- Carries a hydraulic cylinder's thrust into the two side plates of a lifting arm.
- The side plates are 350 mm apart inside; the piece is welded between them.
- Datum: the line through the arm's pivots. A cover's underside lies 44 mm above it. The cylinder's pin is 130 mm below, with an eye 64 mm across.
- Two lugs, each 15 mm thick and 41 mm apart inside, hold that pin. They will be shaped to fit this piece and welded to it.
- Thrust is at most 25 kN. It leans 38° from the link at the start and 16° at full lift, so it twists as well as bends.
- Three a year; painted, in damp air.

The twist decides the section. The pin hangs well below the beam, and at full lift 25 x cos 16° = 24 kN pushes along the link. An open channel with 8 mm walls would see about 240 MPa of shear from that, so I use square tube.

With 100 x 100 x 8 the top sits under the cover and the underside 74 above the pin, clear of the eye. The twist is 24 x 0.124 = 3.0 kN m, half to each end, or about 11 MPa of shear. Bending between the plates is 12.5 x 0.147 = 1.84 kN m. As the thrust leans, a corner of the tube sees the most, about 31 MPa at the start.

The lugs' welds load the walls locally, and that is where I spend the 8 mm. The flat side walls let the lugs reach up and push in the walls' own plane.

S355 tube is sawn to 350. The side plates close both ends, so a 6 mm hole in the underside, midway, vents it during welding.

The model, in CadQuery:

```python
"""Link beam. Origin in the tube's middle, 6 mm below the line through the pivots; z runs from side plate to side plate, y up to the cover."""

import cadquery as cq

RAM_TUBE = (100, 8)
VENT = 6
LINK_X = 175

size = RAM_TUBE
length = 2 * LINK_X
vent = True

side, wall = size
bore = (
    cq.Workplane("XY")
    .box(side - 2 * wall, side - 2 * wall, length)
    .edges("|Z")
    .fillet(wall)
)
tube = (
    cq.Workplane("XY")
    .box(side, side, length)
    .edges("|Z")
    .fillet(2 * wall)
    .cut(bore)
)
if vent:
    tube = tube.cut(
        cq.Workplane("XZ", origin=(0, -side / 2, 0))
        .circle(VENT / 2)
        .extrude(-2 * wall)
    )

result = tube
```
